Four of the microswitches in our switch drive need a carrier that lets each switching point be set by 1.5 mm either way, toward or away from its trip. That comes to 1,200 carriers a year.

The microswitch is 19.8 mm long and 6.4 mm thick. It is held by two M2 x 10 screws, 9.5 mm apart, and its roller runs in the middle of its thickness. The trips run 7.2 mm off the face of a steel side plate, and the roller should meet them there.

The side plate is 3 mm thick. It has two M3 threads for each carrier, 27.5 mm apart, on the line of the switch's own holes and centred on them. Their M3 x 8 screws have washers 7 mm across and 0.5 mm thick. In one place the next carrier's edge lies 19.7 mm from the switch's middle, in the direction of that line.

The load is only the switch's own spring and some vibration.

The carrier turns a switch with two fixed holes into one that can be set. It is a flat plate, so laser cutting from mild steel is enough for its outline and slots, and 1,200 a year need no blanking tool.

Its thickness follows from the trip: 7.2 mm less half the switch's 6.4 mm leaves 4 mm. That also gives the M2 screws 10 - 6.4 = 3.6 mm of thread in the plate, so no nuts are needed behind it. The two holes for them are drawn at the thread's 2 mm; they are drilled 1.6 mm and tapped M2, as a laser cuts so small a hole poorly in 4 mm plate. The M3 screws reach through 4 mm of carrier and a washer, and still fill the side plate's 3 mm.

Two slots, 3.4 mm wide, let the carrier move 1.5 mm either way. They run square to the line of the screws, so the switch goes straight toward its trip. Their washers pass the switch's case with 0.35 mm to spare, and the screws can be loosened with the switch in place.

The outline is 37 x 16 mm. It holds the washers fully and stays 1.2 mm from the next carrier. Corners are rounded to 2 mm, and the steel is blackened.

The part in build123d (millimetres):

```python
"""Limit carrier."""

from build123d import *

CLEAR = {3: 3.4, 4: 4.5, 5: 5.5, 6: 6.6, 8: 9, 10: 11, 12: 13.5}
CARRIER_L, CARRIER_W, CARRIER_T, CARRIER_SLOTS, CARRIER_SET = 37, 16, 4, 27.5, 1.5  # each switch is set by so much either way
CARRIER_CRANK = 25
CRANK_SLOTS = (-18, -28)


def row(count, pitch):
    return [(k - (count - 1) / 2) * pitch for k in range(count)]


def oblong(x0, x1, y0, y1, radius=0):
    with BuildSketch() as shape:
        with Locations(((x0 + x1) / 2, (y0 + y1) / 2)):
            Rectangle(abs(x1 - x0), abs(y1 - y0))
        if radius:
            fillet(shape.vertices(), radius)
    return shape.sketch


def carrier_slots(crank):
    return [(crank * CARRIER_CRANK, y) for y in CRANK_SLOTS] if crank else [(x, 0) for x in row(2, CARRIER_SLOTS)]


LIMIT_PITCH = 9.5  # between the mounting holes
outline = oblong(-CARRIER_L / 2, CARRIER_L / 2, -CARRIER_W / 2, CARRIER_W / 2)
crank = 0

with BuildPart() as plate:
    with BuildSketch():
        add(outline)
        fillet(vertices(), 2)
        with Locations(*carrier_slots(crank)):
            SlotCenterToCenter(2 * CARRIER_SET, CLEAR[3], rotation=90, mode=Mode.SUBTRACT)
    extrude(amount=CARRIER_T)
    with GridLocations(LIMIT_PITCH, 0, 2, 1):
        Hole(1)

result = plate.part
```
